To lift off the storage door of a workshop machine without tools, a user draws down a spring-loaded pin at its upper hinge. The pin works in a housing 22 mm high with a 6.2 mm bore over a 2 mm floor that has a 4.2 mm hole; counted from the housing's underside, the door's top edge is at 23.5 mm, and a fixed 1.5 mm rail with a 6.2 mm hole has its lower face at 25.5 mm. A spring with a 4.6 mm bore, 20 mm long when free and of about 1 N/mm, stands on the floor and must be 14 mm long at rest; the pin has to drop below the door's edge when drawn 6 mm, must not be pushed out by the spring, and bears 5 N sideways. Yearly need: 1,500.

This is a stepped pin, 34 mm long, turned from free-cutting 11SMnPb30 and blackened. The 6 mm head turns in the rail with 0.1 mm a side. It keeps its full diameter to 28 mm, 1 mm past the rail's upper face, and ends at 29 mm with a 1 mm chamfer that finds the hole. Drawn down 6 mm, the tip is at 23 mm, half a millimetre under the door's edge, so the door comes free.

The shoulder sits at 16 mm, which gives the spring its 14 mm above the floor. Below it a 4 mm stem runs through the spring and out of the housing. A 3.2 mm groove right under the floor takes an E-clip, which stops the pin against the spring.

The stem goes on 4.3 mm below that groove. With the clip, it is what the fingers pull, against 1 N/mm × 12 mm = 12 N at the end of the travel.

The model, in OpenSCAD:

```openscad
// Door pivot. The sprung upper pivot, from the underside of its boss; it is pulled down to take the door off.

$fn = 96;

PIVOT_D = 6;
PIVOT_STEM_L = 16;
PIVOT_STEM = 4;
CLIP_GROOVE_D = 3.2;
CLIP_GROOVE_W = 0.7;

// Revolves (diameter, z) points about the z axis.
module turned(profile) {
    rotate_extrude()
        polygon([for (p = profile) [p[0] / 2, p[1]]]);
}

turned([
    [0, -5],
    [PIVOT_STEM, -5],
    [PIVOT_STEM, -CLIP_GROOVE_W],
    [CLIP_GROOVE_D, -CLIP_GROOVE_W],
    [CLIP_GROOVE_D, 0],
    [PIVOT_STEM, 0],
    [PIVOT_STEM, PIVOT_STEM_L],
    [PIVOT_D, PIVOT_STEM_L],
    [PIVOT_D, 28],
    [PIVOT_D - 2, 29],
    [0, 29]
]);
```
